One shaft crosses a tracked rescue robot and swings a flipper on each side. The track hubs turn freely round it. Distances are from the robot's middle plane, along the shaft.

- Bearings of 25 mm bore sit on it at 42 to 54, 90 to 102 and 171 to 183 mm, on both sides.
- A slip clutch's hub, bore 25 mm, sits at 54 to 90 mm on one side only, and brings up to 140 N m.
- Flipper bosses, bore 20 mm, sit at 183 to 203 mm. Each carries a 6 mm plate outside it, with the same bore, under a cap that an M6 screw pulls against the plate.
- Both flippers stand at the same angle. One of them may take the whole torque.
- The robot's 60 kg may rest on one flipper, 228 mm out.
- Four shafts a year.

Bending and torque both point to a strong alloy: 7075 keeps a solid 25 mm shaft light. At the clutch's key seat, 589 N × 170 mm / 1,250 mm³ gives 80 MPa of bending, which leaves room for drops.

The shaft is turned from bar, and the 25 mm length is finished 0.02 mm under size so that the bearings slide on. At 183 mm it steps down to 20 mm for the bosses.

Each end has two opposite seats for 6 mm keys. With one key, 14 kN on 12 × 2.5 mm would press the boss with 467 MPa, close to yield. Two keys halve that. The clutch needs only one 8 mm key, at 187 MPa. All seats lie in one plane, so both flippers line up.

The ends stop 0.3 mm inside the plates' outer faces. The M6 screws therefore pull the caps against the plates and not against the shaft.

CAD program (build123d, mm):

```python
"""Flipper shaft."""

from functools import cache
from build123d import *

SHAFT_PLAY = 0.02
SHAFT_D, SHAFT_END_D, SHOULDER_Y = 25, 20, 183
END_KEY = (6, 6, 18)
CLUTCH_KEY = (8, 7, 28)
CLUTCH_Y = 55
CLUTCH_L = 34
PLATE_Y = 203
PLATE_T = 6
THREAD_PITCH = {3: 0.5, 4: 0.7, 5: 0.8, 6: 1, 8: 1.25}
DOWN = (Align.CENTER, Align.CENTER, Align.MAX)
CUT = Mode.SUBTRACT


def facing(point, normal, x_dir=None):
    """A place whose +Z is the normal."""
    return Plane(point, x_dir=x_dir, z_dir=normal).location


def outline(corners, plane=Plane.XY):
    """A polygon; a third number rounds that corner."""
    with BuildSketch(plane) as sketch:
        Polygon(*[c[:2] for c in corners], align=None)
        for x, y, radius in (c for c in corners if len(c) > 2):
            fillet(sketch.vertices().sort_by_distance((x, y, 0))[0], radius)
    return sketch.sketch


def half_section(corners):
    """The (r, z) outline of a turned piece; a third number chamfers that corner."""
    points = []
    for before, corner, after in zip(corners[-1:] + corners[:-1], corners, corners[1:] + corners[:1]):
        here = Vector(*corner[:2])
        points += [here + (Vector(*next_to[:2]) - here).normalized() * corner[2] for next_to in (before, after)] if len(corner) > 2 else [here]
    return outline([(p.X, p.Y) for p in points], Plane.XZ)


def bore(d, depth):
    Cylinder(d / 2, depth, align=DOWN, mode=CUT)


def tapped(size, depth):
    """A blind thread, drilled two and a half pitches deeper."""
    bore(size, depth)
    bore(size - THREAD_PITCH[size], depth + 2.5 * THREAD_PITCH[size])


def key_seat(key, shaft_d, z, side=1):
    """The outline of a key seat on the +X or -X side of a shaft, at its floor."""
    with BuildSketch(Plane((0, 0, 0), x_dir=(0, side, 0), z_dir=(side, 0, 0)).offset(shaft_d / 2 - key_depth(key))) as sketch:
        with Locations((0, z)):
            SlotOverall(key[2], key[0], rotation=90)
    return sketch.sketch


def key_depth(key):
    return key[1] / 2 + 0.5


END_KEY_Y, CLUTCH_KEY_Y, SHAFT_END_Y = (SHOULDER_Y + PLATE_Y) / 2 + 0.5, CLUTCH_Y + CLUTCH_L / 2, PLATE_Y + PLATE_T - 0.3


@cache
def make_flipper_shaft():
    body, end = (SHAFT_D - SHAFT_PLAY) / 2, (SHAFT_END_D - SHAFT_PLAY) / 2
    half = [(0, SHAFT_END_Y), (end, SHAFT_END_Y, 0.7), (end, SHOULDER_Y), (body, SHOULDER_Y, 0.7)]
    with BuildPart() as shaft:
        revolve(half_section(half + [(c[0], -c[1], *c[2:]) for c in reversed(half)]), Axis.Z)
        for way in (-1, 1):
            # Two keys an end, as one flipper may take the clutch's whole torque
            for side in (-1, 1):
                extrude(key_seat(END_KEY, SHAFT_END_D, way * END_KEY_Y, side), END_KEY[1], mode=CUT)
            with Locations(facing((0, 0, way * SHAFT_END_Y), (0, 0, way))):
                tapped(6, 17)
        extrude(key_seat(CLUTCH_KEY, SHAFT_D, CLUTCH_KEY_Y), CLUTCH_KEY[1], mode=CUT)
    return shaft.part


result = make_flipper_shaft()
```
